- A round cap on each side of a robot's ball-shaped head; 100 a year.
- It hides three screw wells, which reach 19.5 from the ear's axis, and staff must be able to take it off again without marks.
- Seat: a flat on the head, Ø46, beyond which the ball falls away. In its middle is a Ø14 hole through a 2.2 wall. The head's seam runs across the hole, half in each shell.
- The body's collar cradles the ear from below with a hollow of radius 26 about the same axis, as far as 27° to either side of straight down; the ear turns in it by ±15°.
- It may stand out 13 from the flat.
- Load: a push of 50 N straight onto it.
- No screw may show.

The hole in the middle is the one place to hold it, so the ear is a hollow dome with four snap fingers. Sintered PA12 forms both in one piece, and it is springy enough for the snap.

The dome is Ø50, 1 mm clear of the collar, with a 2 mm wall. A ring inside it, from Ø42 outward, stands on the flat outside the screw wells and takes the 50 N. The rim itself stays 0.6 above the level of the flat, which leaves an even shadow line.

Each finger is 1.2 thick and free over about 9 mm. It bends 0.7 to pass the hole: 1.5 x 1.2 x 0.7 / 9.3² is about 1.5 % strain, somewhat more for its curve. A 20° ramp eases it in, and a square ledge holds behind the wall with 0.1 of play. Such a ledge doesn't let go by pulling, so four gaps, 6 wide, let a thin blade under the rim to each finger. The collar bars the way to a gap that points straight down, so the ear is fitted with its gaps at 45° to the vertical, where all four are free while the head is level. Nothing keys it in its round hole: if it has crept round, staff turn it back by hand before they use the blade.

The model, in CadQuery:

```python
"""Ear."""

import cadquery as cq

EAR_D, EAR_H, EAR_GAP = 50, 10.5, 0.6
HEAD_WALL = 2.2
EAR_PEG = 14

rim, peg, catch = EAR_D / 2, EAR_PEG / 2 - 0.15, -HEAD_WALL


def dome(inset, bottom):
    return (
        cq.Workplane("XZ")
        .moveTo(0, bottom)
        .lineTo(rim - inset, bottom)
        .lineTo(rim - inset, 3.5)
        .ellipseArc(rim - inset, EAR_GAP + EAR_H - 3.5 - inset, 0, 90)
        .close()
        .revolve(360, (0, 0, 0), (0, 1, 0))
    )


def ring(*points):
    return cq.Workplane("XZ").polyline(points).close().revolve(360, (0, 0, 0), (0, 1, 0))


piece = dome(0, EAR_GAP).cut(dome(2, 0))
piece = piece.union(ring((21, 0), (23.2, 0), (23.2, 4.5), (21, 6.8)))  # seats on the head's flat
for turn in (0, 90):  # a blade reaches each finger through these gaps
    piece = piece.cut(cq.Workplane().box(EAR_D, 6, 2 * EAR_GAP).rotate((0, 0, 0), (0, 0, 1), turn))

# four snap fingers, with 20 degrees going in and a square ledge
piece = piece.union(
    ring(
        (peg, 10),
        (peg, catch - 0.1),
        (peg + 0.85, catch - 0.1),
        (peg + 0.85, catch - 1),
        (peg - 0.2, catch - 3.9),
        (peg - 1.2, catch - 3.9),
        (peg - 1.2, 10),
    )
)
for turn in (45, -45):
    piece = piece.cut(cq.Workplane().box(EAR_PEG + 4, 4.5, 14).rotate((0, 0, 0), (0, 0, 1), turn))

result = piece
```
